Carrier tape slides along a flat ledge on an adjustable rail. This part lies on the rail and forms the low wall that guides the tape's front edge. Datum: x from the base's left end, v outward from the tape's edge.

- Guide from just after a 5 mm film pin at x 152 to just before an 18 mm entry roller at x 781. Both cross the track 0.7 mm above the ledge. Tape enters at the roller.
- Leave 0.2 mm between tape and wall. Tape is up to 0.6 mm thick and must pass under a loading plate that rests on this part.
- Tapes up to 24 mm have hardly any front flange. For them the wall must stand 2.1 mm further in, set without measuring.
- Screws pass down into the rail: M4 at x 171, v 14; M6 at x 219 and 713, v 19; M4 at x 323 and 609, v 18.
- The rail's top extends to v 28.
- 150 a year; wiped daily with alcohol.

The wall must be low, smooth and able to take two positions, so I use a flat strip of 1 mm stainless 304, laser cut and polished. Its thickness is the wall's height: it catches the tape's edge and leaves 0.4 mm over the thickest tape, under the loading plate.

The strip runs from x 154 to 775. The film pin hangs lower than the top of the wall, so the strip can't run on beneath its middle. At the entry end the wall flares back by 2 mm over 12 mm, to lead the tape in.

All five screw holes are slots with 2.1 mm of travel across the track. The two at x 323 and 609 are only 4.1 mm wide, and their ends stop on the M4 screws. One end is the setting for wide tapes, the other for narrow ones. The remaining slots are clearance size, so that they don't interfere. The loading plate's screws clamp the strip, which needs no fasteners of its own.

CAD program (OpenSCAD, mm):

```openscad
// Edge guide.

$fn = 96;

CLEAR_4 = 4.5;
CLEAR_6 = 6.6;
SLOT_X = [219, 713];
GUIDE_SHIFT = 2.1;  // narrow tapes have hardly a flange in front, and the edge guide is set in by this for them
RAIL_V = 28;
RAIL_H = 21.5;
LEDGE_H = 20.5;
TRACK_PLAY = 0.2;
TRACK_MOUTH = 775;  // the side walls begin just behind the entry roller
TRACK_FLARE = [12, 2];
KNOB_V = 19;
EDGE_GUIDE_X = [154, TRACK_MOUTH];
STOP_SLOT_W = 4.1;  // a slot whose ends stop on an M4 screw
TABLE_X = 466;
TABLE_PITCH = 286;
TABLE_SCREW_V = 18;
COVER_X = 171;
COVER_SCREW_V = 14;

function about(middle, size) = [middle - size / 2, middle + size / 2];

module slots(places, v, width) {
    for (x = places)
        hull()
            for (shift = [0, GUIDE_SHIFT])
                translate([x, -v - shift])
                    circle(d = width);
}

module guide() {
    left = EDGE_GUIDE_X[0];
    right = EDGE_GUIDE_X[1];
    wall = -TRACK_PLAY;

    linear_extrude(height = RAIL_H - LEDGE_H)
        difference() {
            polygon([
                [left, -RAIL_V],
                [right, -RAIL_V],
                [right, wall - TRACK_FLARE[1]],
                [right - TRACK_FLARE[0], wall],
                [left, wall]
            ]);
            slots([COVER_X], COVER_SCREW_V, CLEAR_4);
            slots(SLOT_X, KNOB_V, CLEAR_6);
            slots(about(TABLE_X, TABLE_PITCH), TABLE_SCREW_V, STOP_SLOT_W);
        }
}

guide();
```
